Between an aluminium outrunner motor and the plastic pod below it, a submersible drone needs an adapter that passes on 22 N of thrust and 0.4 N m of torque. About their common axis, the motor's foot has four M3 threads, two opposite ones on a 19 mm circle and two on a 25 mm circle, and the pod's flat top, 53 mm across, has four M3 inserts on a 44 mm circle, all on the same two diagonals. The motor's bell is 37 mm across and turns 6 mm above its foot; its 4 mm shaft turns too, and ends level with the foot. The joint lies bare in seawater; 48 a year.

The motor is screwed on from below first, and the adapter then goes onto the pod from above. So the outer screws must stand outside the 37 mm bell: on the 44 mm circle, a 5.7 mm head clears it by 0.65 mm. Four 9 mm arms reach out to them from a 33 mm hub and end at the pod's rim.

Phenolic laminate makes no galvanic cell with the aluminium or the stainless screws. The motor screws do make one with the motor's aluminium, so they go in wet with sealant on the thread and under the head, which keeps the sea out. It is routed from 3 mm sheet and painted to seal the cut edges. The motor screws are countersunk 1.7 mm into the underside, so the plate lies flat on the pod.

Thrust puts 5.5 N on each arm. With a lever of at most 12.5 mm and a 9 × 3 mm section, that is about 5 MPa. An 8 mm hole in the middle keeps the plate clear of the shaft's end.

CAD program (CadQuery, mm):

```python
"""Motor cross."""

import math
import cadquery as cq

M3_CLEAR = 3.4
CROSS_T, CROSS_HUB_D, CROSS_R, CROSS_W, CROSS_FILLET, CROSS_BORE = 3, 33, 22, 9, 2, 8
FOOT_SHORT, FOOT_LONG = 19, 25                  # the usual 19 x 25 M3 motor foot
SINK_D = 6.8                                    # ISO 10642 M3 head


def polar(r, angle):
    return r * math.cos(math.radians(angle)), r * math.sin(math.radians(angle))


FOOT_HOLES = [polar(d / 2, 45 + 90 * k) for k, d in enumerate((FOOT_SHORT, FOOT_LONG) * 2)]
CROSS_HOLES = [polar(CROSS_R, 45 + 90 * k) for k in range(4)]


def at_hub_corner(edge):
    c = edge.Center()
    return abs(math.hypot(c.x, c.y) - CROSS_HUB_D / 2) < 0.01 and abs(c.y) > 1


cross = cq.Workplane("XY").circle(CROSS_HUB_D / 2).extrude(CROSS_T)
for angle in (45, -45):
    cross = cross.union(
        cq.Workplane("XY").slot2D(2 * CROSS_R + CROSS_W, CROSS_W, angle).extrude(CROSS_T)
    )

cross = (
    cross.edges("|Z").filter(at_hub_corner).fillet(CROSS_FILLET)
    .faces(">Z").workplane(origin=(0, 0, 0)).hole(CROSS_BORE)
    .faces(">Z").workplane(origin=(0, 0, 0)).pushPoints(CROSS_HOLES).hole(M3_CLEAR)
    # sunk from below, where the workplane's y points the other way
    .faces("<Z").workplane(origin=(0, 0, 0)).pushPoints([(x, -y) for x, y in FOOT_HOLES])
    .cskHole(M3_CLEAR, SINK_D, 90)
)

result = cross
```
